- Job: the fixed axle on which a can opener's cutter turns.
- Datum: the outer face of a boss on the cutter lever, 2.5 mm thick, with a 6 mm hole. The boss is hollow behind.
- A gear with a 6 mm bore turns on the axle, its flat back 2.5 mm from the datum. At that end its bore has a 0.4 mm chamfer. Gear hub and cutting wheel together are 7.6 mm long and must turn freely, with little end play.
- A washer, 3.7 x 11 x 0.8 mm, keeps them on.
- Load: the can's seam pushes on the hub, 4.2 mm beyond the gear's back, with up to 1,680 N at 24° to the radius. That is 1,530 N across the axle and 680 N toward the boss.
- Greased; splashed with food and washed by hand.
- 300,000 a year.

The load both bends the axle and pushes the gear toward the boss. A collar, 10 mm across and 2.5 mm high, takes the push and gives the axle a broad foot against tipping.

The journal is 5.9 mm, for 0.1 mm of play in the gear. It ends 10.25 mm from the boss, which leaves 0.15 mm of end play under the washer. A 0.4 mm radius eases the corner at the collar, where bending is greatest: 1,530 N × 4.2 mm / 20 mm³ = 320 MPa. Cold heading in 304 stainless work-hardens the journal for this, but the worst load still needs a test.

Both ends are peened. One swells into the 6 mm hole and spreads to 8 mm inside the boss. The other is stepped down to 3.7 mm for the washer and spreads to 5.5 mm over it.

The part in CadQuery (millimetres):

```python
"""Cutter stud. The collar stands on the boss and takes the cutter's thrust and tipping moment; one tail holds it there, the other holds the retainer."""

from math import pi
import cadquery as cq

PLAY = 0.2
RUN = 0.1
LEVER_T = 2.5
LEAD_IN = 0.4
CUTTER_T = 2.5
HUB_L = 5.1
END_PLAY = 0.15
STUD_D, STUD_COLLAR, STUD_PEEN, RETAINER_PEEN = 6, (10, 2.5), (8, 1.3), (5.5, 1)
RETAINER = (3.7, 11, 0.8)  # ISO 7093 M3.5 washer
STUD_L = STUD_COLLAR[1] + HUB_L + CUTTER_T + END_PLAY


def button(d, h):
    """A low round-edged head that stands on z = 0."""
    return cq.Workplane("XY").circle(d / 2).extrude(h).faces(">Z").edges().fillet(0.8 * h)


def rivet_tail(hole, length, peen, peened):
    """A tail that stands on z = 0: swollen to its hole and peened over, or as headed."""
    if peened:
        head = button(*peen).translate((0, 0, length))
        return cq.Workplane("XY").circle(hole / 2).extrude(length).union(head)
    r = (hole - PLAY) / 2
    volume = rivet_tail(hole, length, peen, True).val().Volume()
    return cq.Workplane("XY").circle(r).extrude(volume / (pi * r * r))


peened = True

stud = (
    cq.Workplane("XY")
    .circle(STUD_COLLAR[0] / 2)
    .extrude(STUD_COLLAR[1])
    .union(cq.Workplane("XY").circle((STUD_D - RUN) / 2).extrude(STUD_L))
)
stud = (
    stud.faces("|Z")
    .faces(">Z[1]")
    .edges(cq.selectors.RadiusNthSelector(0))
    .fillet(LEAD_IN)
)
stud = stud.union(
    rivet_tail(STUD_D, LEVER_T, STUD_PEEN, peened).rotate((0, 0, 0), (1, 0, 0), 180)
)
stud = stud.union(
    rivet_tail(RETAINER[0], RETAINER[2], RETAINER_PEEN, peened).translate((0, 0, STUD_L))
)

result = stud
```
